- Job: closes the gap where the wall of a low mobile robot steps outward by 28 mm.
- Yearly need: 160. Half the steps are left-handed, half right-handed.
- Datum: middle of the step, x along the wall, y inward from the recessed panel's outer face.
- Panels: 1.52 mm sheet, outer faces at y = 0 and y = −28, ends 59 mm apart. They are folded inward at top and bottom, which leaves 127.9 mm of flat height behind them. Their ends need backing. At one step in four the recessed panel is 2.28 mm thick: its back lies in the same plane, its outer face at y = −0.76, and its flat height is 124.9 mm.
- Below: a 4.76 mm plate with 4 mm holes at (−23, 10) and (23, −18), for 3.5 × 25 tapping screws.
- Above, 134 mm higher: a plate with pins 5 mm across and 6 mm long on the same two axes, on 6.5 mm flanges.
- Load: a knock of 300 N at mid-height.
- Lit by 254 nm UV-C lamps.

A curved wall with bosses, 160 a year in two hands, suits printing if one shape can serve both. I print it upright in ASA, which bears sunlight well. The lamps' 254 nm is harsher, and in time yellows and embrittles its skin.

The wall is 5 mm thick and follows an S with 20 mm radii on its outer line, 58 mm long, so 0.5 mm stays free at each panel. Behind each panel a 3.5 mm tongue reaches 10 mm and backs the sheet. It is 126 mm high at its root and 125 mm where the panel begins, which suits the folds of both thicknesses, and its ends slope at 45 degrees to print without support.

Both ends of each 11 mm boss are alike: a 5.8 mm socket for the pin, then a 2.8 mm pilot down to 21 mm for the screw. Turned on its head, the post therefore fits the other hand.

The knock gives 300 × 134 / 4 = 10 N m. The S section bends askew under it, which I estimate at about 9 MPa across the layers; a knock test, on a new post and on one aged under the lamps, has to confirm that.

The part in CadQuery (millimetres):

```python
"""Step post."""

import math

import cadquery as cq

RECESS = 28  # how far the wall steps outward
STEP_L, STEP_R = 58, 20  # the curved step: its length along the wall, and its outer radii
WALL_H = 134
SHEET_T = 1.52
POST_WALL, TONGUE_L = 5, 10
BOSS_D, BOSS_IN, PILOT_D, PILOT_L = 11, 10, 2.8, 21  # screw bosses of the posts
DECK_PIN, DECK_PIN_L, DECK_PIN_FLANGE, DECK_PIN_PLAY = 5, 6, 6.5, 0.8  # ISO 13918 UT, welded under the deck by capacitor discharge; they hold the posts' tops
STEP_BOSSES = ((-23, BOSS_IN), (23, BOSS_IN - RECESS))


def tongue_section(height):
    """The tongue of a post that lies behind the next panel, drawn in XY; both ends are bevelled, to print without support."""
    root, tip = height / 2 - 4, height / 2 - 4 - TONGUE_L
    return [(0, -root), (TONGUE_L, -tip), (TONGUE_L, tip), (0, root)]


def post_hole(place):
    """Along the place's -z: a socket for a pin of the deck, and under it the pilot for a screw from the floor; either end may serve for either."""
    mouth, socket_r, depth = DECK_PIN_FLANGE / 2 + 0.5, (DECK_PIN + DECK_PIN_PLAY) / 2, DECK_PIN_L + 0.5
    section = [(0, 0), (mouth, 0), (mouth, -1.2), (socket_r, -2.2), (socket_r, -depth), (PILOT_D / 2, -depth - 1.5), (PILOT_D / 2, -PILOT_L), (0, -PILOT_L)]
    return cq.Workplane("XZ", origin=place).polyline(section).close().revolve(360, (0, 0), (0, 1))


# the step runs at 45 degrees between two arcs, centred at (-arc_x, -STEP_R) and (arc_x, STEP_R - RECESS)
arc_x = RECESS / 2 + STEP_R * math.tan(math.pi / 8)
diag = math.sqrt(0.5)
r_small, r_large = STEP_R - POST_WALL, STEP_R + POST_WALL

post = (
    cq.Workplane("XY", origin=(0, 0, -WALL_H / 2))
    .moveTo(-STEP_L / 2, 0)
    .lineTo(-arc_x, 0)
    .tangentArcPoint((-arc_x + STEP_R * diag, -STEP_R + STEP_R * diag), relative=False)
    .lineTo(arc_x - STEP_R * diag, STEP_R - RECESS - STEP_R * diag)
    .tangentArcPoint((arc_x, -RECESS), relative=False)
    .lineTo(STEP_L / 2, -RECESS)
    .lineTo(STEP_L / 2, POST_WALL - RECESS)
    .lineTo(arc_x, POST_WALL - RECESS)
    .tangentArcPoint((arc_x - r_small * diag, STEP_R - RECESS - r_small * diag), relative=False)
    .lineTo(-arc_x + r_large * diag, -STEP_R + r_large * diag)
    .tangentArcPoint((-arc_x, POST_WALL), relative=False)
    .lineTo(-STEP_L / 2, POST_WALL)
    .close()
    .extrude(WALL_H)
)

for x, y in STEP_BOSSES:
    boss = (
        cq.Workplane("XY", origin=(x, y, -WALL_H / 2))
        .moveTo(-BOSS_D / 2, 0)
        .threePointArc((0, BOSS_D / 2), (BOSS_D / 2, 0))
        .vLine(-(BOSS_IN - POST_WALL / 2))
        .hLine(-BOSS_D)
        .close()
        .extrude(WALL_H)
    )
    post = post.union(boss)

# the corner between the outer boss and the curve of the step
corner = (STEP_BOSSES[1][0] - BOSS_D / 2, STEP_BOSSES[1][1] - BOSS_D / 2, 0)
post = post.edges("|Z").edges(cq.selectors.NearestToPointSelector(corner)).fillet(1.5)

for s, y in ((-1, 0), (1, -RECESS)):
    back = cq.Plane(origin=(s * STEP_L / 2, y + POST_WALL, 0), xDir=(s, 0, 0), normal=(0, -1, 0))
    post = post.union(cq.Workplane(back).polyline(tongue_section(WALL_H)).close().extrude(POST_WALL - SHEET_T))

for x, y in STEP_BOSSES:
    hole = post_hole((x, y, WALL_H / 2))
    post = post.cut(hole).cut(hole.mirror("XY"))

result = post
```
